- Holds the lower part of a robot's plastic side panel to its frame.
- Datum: an M6 thread in the top of a 30 mm square rail; x outward, z up from the rail's top face.
- The panel's inner face is about 82 mm out at the rail's height and nearly upright over the next 40 mm. The lug is on it before the panel is hung.
- Panels vary by about a millimetre, and the screw must still find its thread. It goes in from above.
- Someone may lean on the panel: take the full 500 N inward, 20 mm above the rail.
- Indoor, dry. One on each side, 600 a year.

An angle from 3 mm S235, laser cut, bent once and zinc plated, joins the flat rail to the upright panel. It is symmetrical about its middle, so one piece serves both sides.

The upright leg is 40 × 40 mm, which gives the adhesive a broad face. Its bend follows the panel's slight lean, so the glue line stays even at about 0.1 mm.

The foot runs from the panel to 12 mm behind the screw. That tail bears on the rail when the panel is pushed in. With the push 20 mm up, the moment is 500 × 0.02 = 10 N·m. The weakest section is across the hole, 32 × 3 mm, with 48 mm³ of modulus: 208 MPa, under the 235 MPa yield. A 2 mm sheet would see 470 MPa and bend.

The hole is 8 mm for an M6 screw. That gives 1 mm every way for panels that differ a little.

The part in build123d (millimetres):

```python
"""Lower flank lug."""

import math
from functools import cache
from build123d import *

WALL = 3.7
HALF, BOW_R, CORNER_R, HEEL_R = 446, 1100, 160, 110
TAIL = 1456
GLUE = 0.12
LOWER_ROWS = [(140, 12, HALF, TAIL), (420, 1, HALF, TAIL), (780, 20, HALF, TAIL)]
UPPER_ROWS = [(490, 2, HALF, 1502), (710, 34, 445, 1500), (930, 92, 431, 1474), (1160, 196, 403, 1436)]
SHEET_T = 3
TUBE = 30
POST_X = 330
LOW_RAIL_Z = 640
RAIL_X = POST_X + TUBE
LOW_LUG_Y = 440
LUG_W = 40
LUG_H = 40
LUG_HOLE = 8


def sind(a):
    return math.sin(math.radians(a))


def cosd(a):
    return math.cos(math.radians(a))


def folded(points, t, r):
    """The section of a bent sheet: one face runs through points, the metal lies to its left, and r is the inside radius."""
    points = [Vector(*p) for p in points]
    ways = [(b - a).normalized() for a, b in zip(points, points[1:])]
    left = [w.rotate(Axis.Z, 90) for w in [ways[0], *ways, ways[-1]]]
    other = [p + (u + v) * (t / (1 + u.dot(v))) for p, u, v in zip(points, left, left[1:])]
    face = Face(Wire.make_polygon(points + other[::-1]))
    for k in range(1, len(points) - 1):
        inner, outer = (other[k], points[k]) if ways[k - 1].cross(ways[k]).Z > 0 else (points[k], other[k])
        for corner, radius in ((inner, r), (outer, r + t)):
            face = face.fillet_2d(radius, [face.vertices().sort_by_distance(corner)[0]])
    return face


def plan(nose, front, rear, tail, corner=CORNER_R, heel=HEEL_R, bow=BOW_R):
    """The body seen from above: a bowed nose, round corners, straight sides and a flat tail."""
    turn = math.degrees(math.asin((front - corner) / (bow - corner)))
    a, b = Vector(front - corner, nose + bow - (bow - corner) * cosd(turn)), Vector(rear - heel, tail - heel)
    side = 90 + math.degrees(math.atan2(a.X - b.X, b.Y - a.Y) + math.asin((corner - heel) / (b - a).length))
    on = lambda centre, r, angle: centre + Vector(r * sind(angle), -r * cosd(angle))
    left = [on(a, corner, t) for t in (turn, (turn + side) / 2, side)] + [on(b, heel, t) for t in (side, side / 2 + 90, 180)]
    right = [Vector(-p.X, p.Y) for p in left[::-1]]
    arc, line = Edge.make_three_point_arc, Edge.make_line
    return Face(Wire([arc(right[5], (0, nose), left[0]), arc(*left[:3]), line(*left[2:4]), arc(*left[3:]), line(left[5], right[0]), arc(*right[:3]),
                      line(*right[2:4]), arc(*right[3:])]))


def inside(row, wall, nose=1.0, side=1.0, tail=1.0):
    """The body's plan at one height, one wall further in; the factors allow for the lean of each face."""
    h, y0, front, rear, y1, corner, heel = row
    return Pos(0, 0, h) * plan(y0 + wall * nose, front - wall * side, rear - wall * side, y1 - wall * tail, corner - wall, heel - wall, BOW_R - wall)


@cache
def skin(upper, wall=0.0):
    """The outer body of the upper or the lower covers, or the room one wall inside it."""
    rows = UPPER_ROWS if upper else LOWER_ROWS
    sections = []
    for k, (z, nose, half, tail) in enumerate(rows):
        a, b = rows[max(k - 1, 0)], rows[min(k + 1, len(rows) - 1)]
        lean = [math.hypot(1, (b[i] - a[i]) / (b[0] - a[0])) for i in (1, 2, 3)]
        sections.append(inside((z, nose, half, half, tail, CORNER_R, HEEL_R), wall, *lean))
    with BuildPart() as body:
        loft(sections)
    return body.part


upper = True
at = Pos(RAIL_X, LOW_LUG_Y, LOW_RAIL_Z)
gap = GLUE

room, seat = skin(upper, WALL + gap), Plane(at)
rays = [Axis(seat.from_local_coords((0, LUG_W / 2, z)), seat.x_dir) for z in (0, LUG_H)]
low, high = (max(seat.to_local_coords(p).X for p, _ in room.find_intersection_points(ray)) for ray in rays)
with BuildPart() as bracket:
    with BuildSketch(Plane.XZ):
        add(folded([(-12, 0), (low, 0), (high, LUG_H)], SHEET_T, SHEET_T))
    extrude(amount=LUG_W / 2, both=True)
    Hole(LUG_HOLE / 2)

result = bracket.part
```
